- Needed: 3,000 a year, 15 in each wheel of an indoor robot.
- Job: the rigid inside of a small free-turning roller that carries a rubber tread.
- Tread: moulded on hot, 39 mm long, 17 mm across in the middle and 14 mm at its ends.
- Bearings: a flanged bronze bush pressed into each end, 8 mm outside, 5 mm deep, with a flange 1 mm thick outside the core.
- The roller turns between two fixed faces 43 mm apart and needs 0.4 mm of end play.
- Load: 90 N across the roller, at any point of the tread; 33 N along it, which tries to push the tread off.

The length comes straight from the gap: 43 less 0.4 of play and two 1 mm flanges leaves 40.6 mm. That is 0.8 mm longer than the tread at each end, which gives the mould bare metal to close on.

I turn the core from 6061-T6 and prime it for the rubber. An outside of 11 mm over the 8 mm bore leaves a 1.5 mm wall and still 3 mm of rubber at the crown.

The bond should hold 33 N easily, but if it ever lets go, the tread must not creep off. Two grooves, 3 mm wide and 0.5 mm deep, key it in place. They start 6 mm from the ends, 1 mm past the bushes, so the thinned 1 mm wall takes no press fit. With 90 N over a groove, the stress there is about 9 N/mm². Small bore chamfers lead the bushes in.

The model, in build123d:

```python
"""Roller core."""

from build123d import *

SIDES = (-1, 1)
CORE_D, CORE_L = 11, 40.6
CORE_GROOVE_D, CORE_GROOVE_W, CORE_GROOVE_AT = 10, 3, 6  # one from each end; the tread keys into them
CORE_GROOVES_Z = [s * (CORE_L / 2 - CORE_GROOVE_AT - CORE_GROOVE_W / 2) for s in SIDES]
BUSH_D = 8
SEAT_LEAD_IN = 0.3


def groove_rings():
    """The grooves of a roller's core, which its tread fills."""
    with BuildPart() as rings:
        with Locations(*[(0, 0, z) for z in CORE_GROOVES_Z]):
            Cylinder(CORE_D / 2, CORE_GROOVE_W)
        Hole(CORE_GROOVE_D / 2)
    return rings.part


with BuildPart() as core:
    Cylinder(CORE_D / 2, CORE_L)
    Hole(BUSH_D / 2)
    chamfer(core.edges().filter_by(GeomType.CIRCLE).group_by(SortBy.RADIUS)[0], SEAT_LEAD_IN)
    add(groove_rings(), mode=Mode.SUBTRACT)

result = core.part
```
